Both ends of a toothed belt are fastened on a track's carriage, each in one of these parts, which also lets the belt be tightened.

Datum: top of the carriage plate (z 0) and the belt's centre line (y 0); x along the belt.
- The belt is 20 mm wide. Its smooth back lies at z 4.65, facing down, and it is 1.5 mm thick under 1.2 mm teeth.
- A toothed steel clamp plate, 32 × 34 × 3.3 mm, lies on the belt. It has four M3 threads, 20 mm apart in x and 28 in y.
- An anchor fixed to the plate has two M4 threads along x, at y ±21.3, z 5. The part must move up to 10 mm toward it under load.
- Room: the beam's underside is at z 10.5, and walls stand at y ±27.
- Belt force: up to 370 N.
- 120 a year.

Height is the problem: 10.5 mm for belt, clamp and screws together. I make the block 9.5 mm high, which leaves 1 mm under the beam, and 51 mm wide, with 1.5 mm free on each side. It is milled from 6061.

A channel 34.4 mm wide holds the clamp plate sideways. Its floor is 4.65 mm thick, so the belt's back lies on it at its natural height and is not bent. The four M3 screws come from below. Their countersinks are 1.3 mm deeper than the heads need, so the block slides flat on the carriage plate.

Two 4.5 mm holes run the full 32 mm length through the 8.3 mm cheeks for the tightening screws. They lie at z 5, nearly level with the belt, so the pull hardly tips the block. Each screw takes 370 / 2 = 185 N. About 1.9 mm of metal remains beside each hole, which is enough as the holes only guide the screws.

CAD program (FreeCAD, mm):

```python
"""Tension block."""

import FreeCAD as App
import Part
from FreeCAD import Vector

CLEAR = {2.5: 2.9, 3: 3.4, 4: 4.5, 5: 5.5, 6: 6.6}
SUNK_HEAD = 2.24  # ISO 10642, in diameters
GRID = 21  # pitch of the profiles' slots
BASE_Z = 605
PLATE_T = GRID
RAIL_Z = BASE_Z + 2 * GRID
BELT_BACK = 1.5
PULLEY_D = 49.7
PULLEY_Z = RAIL_Z + 10
TENSION_L = 32
TENSION_W = 51
TENSION_H = 9.5
CLAMP_ROOM = 34.4
CLAMP_SCREWS = (20, 28)
CLAMP_SINK = 1.3
DRAW_Y = 21.3
DRAW_Z = 5
BELT_Z = PULLEY_Z - PULLEY_D / 2 - BELT_BACK - BASE_Z - PLATE_T  # the belt's back, above the plate


def bore(d, depth, at, way):
    return Part.makeCylinder(d / 2, depth, at, way)


def countersunk(m, depth, at, way, sink=0.0):
    top = SUNK_HEAD * m / 2 + sink + 0.2
    start = at - way * 0.2
    hole = bore(CLEAR[m], depth + 0.2, start, way)
    head = Part.makeCone(top, CLEAR[m] / 2, top - CLEAR[m] / 2, start, way)
    return hole.fuse(head)


def corners_of(size):
    return [(u * size[0] / 2, v * size[1] / 2) for u, v in ((-1, -1), (1, -1), (1, 1), (-1, 1))]


block = Part.makeBox(TENSION_L, TENSION_W, TENSION_H, Vector(-TENSION_L / 2, -TENSION_W / 2, 0))
block = block.cut(Part.makeBox(TENSION_L, CLAMP_ROOM, TENSION_H, Vector(-TENSION_L / 2, -CLAMP_ROOM / 2, BELT_Z)))
for x, y in corners_of(CLAMP_SCREWS):
    block = block.cut(countersunk(3, TENSION_H, Vector(x, y, 0), Vector(0, 0, 1), CLAMP_SINK))
for y in (-DRAW_Y, DRAW_Y):
    block = block.cut(bore(CLEAR[4], TENSION_L, Vector(TENSION_L / 2, y, DRAW_Z), Vector(-1, 0, 0)))

result = block.removeSplitter()
Part.show(result)
```
